This is the fixed pole of an oil-filled solenoid, and it also holds the solenoid's tube to a valve body. Distances run outward from the body's end face.

- Body: M26 x 1.5 thread, tightened to 120 N m by spanner. A 23.5 x 2 O-ring lies in a recess 26.8 mm across and 2.5 deep.
- A spring 16 mm across fits between -12.5 and 9.5 mm. The washer under it, 18.5 mm across, lifts from -12.5 to -9.
- A 7 mm push pin slides along the axis, with oil passing round it.
- The armature, 22.6 mm across, starts at 29.7 mm and moves 3.5 inward. It carries a 0.2 mm shim, which stops on the pole. Pull must climb after about 1.5 mm. A brass foil 0.15 mm thick guides it, and lines the 23 mm bore of ring and pole from 26 mm outward.
- A stainless ring, 32 mm outside and 23 inside, is joined to it for good over a cone from 30 mm across at 25.1 to 25 mm at 28.1.
- A coil of 32.3 mm bore slides over everything.
- Oil at 210 bar.
- 100,000 a year.

One piece has to carry flux, hold pressure and house the spring, so it is turned from S235 bar, which is magnetic and brazes well to the stainless ring.

- **Pole:** the flat face lies at 26 mm, where the shim lands. Round it a 23 mm recess, 2.1 mm deep, has a rim 1 mm thick at its tip. The armature enters after 1.6 mm, and the pull then climbs.
- **Spring room:** a 17 mm pocket ends at 9.5 mm. Its mouth widens to 19.5 mm for 4 mm, so the lifting washer keeps 0.5 mm of room.
- **Pin bore:** 9 mm leaves 1 mm round the pin for oil.
- **Neck:** 23.6 mm across, it squeezes the O-ring from 2 to 1.6 mm. Oil lifts the core with 21 x π/4 x 26.8² = 11.8 kN. Over the neck's 210 mm² that is 56 N/mm², before tightening.
- **Flats:** 27 mm across, they start beyond the spring pocket, where the metal is thick. They are cut in a 31 mm diameter, so spanner burrs miss the coil.

CAD program (build123d, mm):

```python
"""Pole core."""

from build123d import *

BODY_L = 92
STEP_X = 29  # the spring washers rest here
CORE_THREAD, THREAD_PITCH = 26, 1.5  # M26 x 1.5, oiled and tightened to 120 N m
TAP_DEPTH = BODY_L / 2 - STEP_X - 1.5 * THREAD_PITCH
GLAND_DEPTH = 2.5
WASHER_D = 18.5
WASHER_T = 1.5
CUP_DEPTH = 3
SHOULDER_X = STEP_X + CUP_DEPTH
SPRING_L = 22
BREAK = 0.5
TUBE_D, TUBE_BORE = 32, 23  # outside and bore of the stainless ring
CORE_NOSE, CORE_NECK = TAP_DEPTH - 1.5 * THREAD_PITCH, 23.6
POCKET_D, POCKET_Z = 17, SHOULDER_X + WASHER_T + SPRING_L - BODY_L / 2
MOUTH_D, MOUTH_DEPTH = WASHER_D + 1, 4  # the washer lifts into the nose
CORE_BORE, POLE_Z = 9, 26
FLATS_AF, FLATS_Z, FLATS_W, FLATS_D = 27, 10, 13, 31  # sunk, so that a spanner's burrs miss the coil
CONE_L, CONE_LAND = 2.1, 1  # the armature enters the core's cone after 1.6, and pulls harder
SCARF_L = 3
RING_Z = POLE_Z + CONE_L - SCARF_L
SCARF_TIP, SCARF_RIM = TUBE_BORE + 2 * CONE_LAND, TUBE_D - 2 * CONE_LAND
UPRIGHT = (Align.CENTER, Align.CENTER, Align.MIN)


def turned(*profile, mode=Mode.ADD):
    """Revolves a closed profile of (diameter, z) about the z axis."""
    revolve(Face(Wire.make_polygon([(d / 2, 0, z) for d, z in profile])), Axis.Z, mode=mode)


def rod(d, z0, z1, mode=Mode.ADD):
    with Locations((0, 0, z0)):
        Cylinder(d / 2, z1 - z0, align=UPRIGHT, mode=mode)


def bored(d, z0, z1):
    rod(d, z0, z1, Mode.SUBTRACT)


with BuildPart() as core:
    rod(CORE_THREAD, -CORE_NOSE, -GLAND_DEPTH)
    chamfer(core.edges().sort_by(Axis.Z)[0], 2 * BREAK)
    rod(CORE_NECK, -GLAND_DEPTH, 0)
    rod(TUBE_D, 0, FLATS_Z)
    rod(FLATS_D, FLATS_Z, FLATS_Z + FLATS_W)
    rod(TUBE_D, FLATS_Z + FLATS_W, RING_Z)
    turned((0, RING_Z), (SCARF_RIM, RING_Z), (SCARF_TIP, POLE_Z + CONE_L), (0, POLE_Z + CONE_L))
    bored(TUBE_BORE, POLE_Z, POLE_Z + CONE_L)
    with Locations(Pos(0, 0, -CORE_NOSE) * Rot(180, 0, 0)):
        CounterBoreHole(POCKET_D / 2, MOUTH_D / 2, MOUTH_DEPTH, CORE_NOSE + POCKET_Z)
    bored(CORE_BORE, POCKET_Z, POLE_Z)
    with Locations((0, 0, FLATS_Z)), GridLocations(FLATS_AF + TUBE_D, 0, 2, 1):
        Box(TUBE_D, TUBE_D, FLATS_W, align=UPRIGHT, mode=Mode.SUBTRACT)

result = core.part
```
